- Strut between a drone's skid and its frame, leaning 26° from upright. 40 a year, outdoors.
- Datum: the skid's axis, distances measured up the leg.
- Foot: an octagonal socket 35.5 mm across flats, its floor at 28 mm. Cross sleeves 6 mm in diameter pass at 42 and 66 mm, fore and aft.
- Head: two octagonal clamps, 35.2 mm across flats and 8 mm wide, centred at 460 and 506 mm. A 6 mm cross sleeve at 483 mm, fore and aft, takes the thrust along the leg.
- The frame plate lies 483 mm above the skid's axis.
- Touchdown: 1,480 N straight up at the skid.

Socket and clamps call for an octagon 35 mm across flats, so the leg is sawn from drawn tube, drilled in a jig and anodised.

Bending at the lower clamp's edge sets the wall. The lever is 456 mm x sin 26° = 200 mm, so the moment is 296 N m. A 1.2 mm wall gives a section modulus of about 1,160 mm³ and 255 MPa, or about 265 MPa with the thrust along the leg. 6061-T6 typically yields at 275 MPa, but drawn tube is guaranteed only 240 MPa, so that wall would be about 10% too weak. The leg therefore has a 1.6 mm wall, which gives a section modulus of about 1,480 mm³ and 208 MPa with the thrust. The stiffer leg can raise the touchdown load by up to 14%, to about 237 MPa. That is a thin margin, to be proved by a drop test.

The leg is 494 mm long. It stands on the socket's floor and ends 12 mm above the upper clamp, still clear of the frame plate.

Three 6.2 mm cross holes pass the sleeves. They run fore and aft, so they lie on the neutral axis when the leg bends sideways.

The part in CadQuery (millimetres):

```python
"""Leg. z = 0 is its lower end, 28 mm up the leg from the skid's axis; x runs fore and aft."""

import math

import cadquery as cq

TUBE, TUBE_CORNER = 35, 3  # octagon, across flats
LEG_FROM, LEG_TO, LEG_CLAMPS = 28, 522, (460, 506)
LEG_WALL = 1.6
LEG_STOP = sum(LEG_CLAMPS) / 2  # a cross bolt takes the landing's thrust along the leg
TEE_BOLTS = (42, 66)
LIMITER_HOLE = 6.2


def octagon(flats, corner, length):
    radius = flats / 2 / math.cos(math.radians(22.5))
    angles = [math.radians(22.5 + 45 * i) for i in range(8)]
    return (
        cq.Workplane("XY")
        .polyline([(radius * math.cos(a), radius * math.sin(a)) for a in angles])
        .close()
        .extrude(length)
        .edges("|Z")
        .fillet(corner)
    )


def tube(length, flats=TUBE, wall=LEG_WALL):
    bore = octagon(flats - 2 * wall, TUBE_CORNER - wall, length)
    return octagon(flats, TUBE_CORNER, length).cut(bore)


bolt_holes = (
    cq.Workplane("YZ")
    .pushPoints([(0, s - LEG_FROM) for s in (*TEE_BOLTS, LEG_STOP)])
    .circle(LIMITER_HOLE / 2)
    .extrude(TUBE, both=True)
)

result = tube(LEG_TO - LEG_FROM).cut(bolt_holes)
```
